A flight controller, 40 x 60 x 15 mm and 60 g, has to sit level at the centre of the drone's hub, on a 3 mm foam pad. Below it is a 44 V power board with live solder joints. Please design what carries it.

Four M3 screws come up through the board on a 50 mm square about the centre. Spacers 6 mm across stand on them and end 12 mm above the board; nuts 5.5 mm across the flats will go on top. Round the board are eight plugs, 8.2 mm high, starting 50 mm from the centre. They are pulled outward by hand from above, so stay within a 100 mm circle. Landing shock is 3 g, or about 2 N. The space is closed and dry. 120 a year.

A loose screw or a chafed lead must not find metal over a 44 V board, so the tray is phenolic laminate, an insulator. The load is only 2 N on a 50 mm span, and a plain 2 mm sheet is ample. It is routed flat, with no forming.

At 62 x 66 mm it carries the whole 40 x 60 mm pad, and its corners stay inside the 100 mm circle that the plugs need. Four 3.4 mm holes fit the screws on their 50 mm square. They lie 5 mm outside the controller's long sides, so the nuts clear it by almost 2 mm. Between each hole and the nearest edge 4.3 mm of laminate remains. The corners are rounded by 5 mm so that they do not catch leads.

CAD program (build123d, mm):

```python
"""Controller tray."""

from build123d import *

CLEAR = {3: 3.4, 4: 4.5, 5: 5.5}
HUB_CORNER = 5
BOARD_POST = 25
BOARD_POSTS = [(a * BOARD_POST, b * BOARD_POST) for a in (-1, 1) for b in (-1, 1)]
TRAY_W = 62
TRAY_L = 66
TRAY_T = 2


def tray_outline():
    with BuildSketch() as outline:
        RectangleRounded(TRAY_W, TRAY_L, HUB_CORNER)
    return outline.sketch


sketch = tray_outline()
thickness = TRAY_T
holes = {CLEAR[3]: BOARD_POSTS}

with BuildPart() as flat:
    extrude(sketch, amount=thickness)
    for d, places in holes.items():
        with Locations(*places):
            Hole(d / 2)

result = flat.part
```
